A robot's wrist turns on an axle between the two sides of a welded fork. On each side something must take up the space and the side load between the turning chain wheel and the fork. That makes 20 a year.

Taken along the axle from the chain wheel's outer face:

- The fork's inner face is at 9.35 mm nominally, but welding shifts it a little from one fork to the next.
- The axle is Ø16 and does not turn.
- Six M4 screw heads, 4 mm high, stand on the wheel within Ø39.
- Outside them the wheel's face is flat, out to its teeth at Ø66.
- The side load is up to 140 N as the arm swings at full torque, while the wheel turns at up to 225°/s.
- There is grease at assembly and dust around.

A plain washer would land on the screw heads, so this is a cup with its rim toward the chain wheel. The rim runs from Ø41 to Ø50, outside the heads, and a 4.9 mm recess clears them by 0.9 mm.

Steel on the steel wheel could gall once the grease is gone; phosphor bronze tolerates that better. The load is light for it: 140 N over the rim's 560 mm² is 0.25 MPa, at about 0.1 m/s on the rim.

The cup is turned from bar and parted off 10 mm high. The nominal gap needs only 9.25 mm, which leaves 0.1 mm of play, but each welded fork differs. A cup parted off at 9.25 mm would have nothing to spare for a fork that comes out wider: all the extra gap would become play. So the back carries 0.75 mm of stock, enough for a gap of up to 10.1 mm. At assembly it is faced to the measured gap less 0.1 mm, and its edges are broken again. In the nominal gap that leaves the back 4.35 mm thick. Its Ø16.1 bore centres the cup on the axle.

CAD program (CadQuery, mm):

```python
"""Wrist spacer. A thrust cup, faced to fit the welded fork; its rim runs on the sprocket, outside the screws' heads.
Drawn as it is parted off, with the stock for facing on its back. z runs along the axle from the middle of the fork; the chain wheel's outer face is at z = 56.65."""

import cadquery as cq

FOREARM_IN = 66
CHAIN_Y = 54
TOOTH_T = 5.3
WRIST_AXLE = 16
STOCK = 0.75  # on the back; in the nominal gap all of it is faced off

TEETH_OUT = CHAIN_Y + TOOTH_T / 2

start = TEETH_OUT + 0.1
floor = TEETH_OUT + 5
bore = WRIST_AXLE + 0.1

cup = (
    cq.Workplane("XY", origin=(0, 0, start))
    .circle(50 / 2)
    .circle(bore / 2)
    .extrude(FOREARM_IN + STOCK - start)
)
recess = cq.Workplane("XY", origin=(0, 0, start)).circle(41 / 2).extrude(floor - start)

# every outer corner gets a lead-in
cup = (
    cup.cut(recess)
    .edges("%CIRCLE")
    .filter(lambda e: e.radius() < bore or abs(e.Center().z - floor) > 0.01)
    .chamfer(0.3)
)

result = cup
```
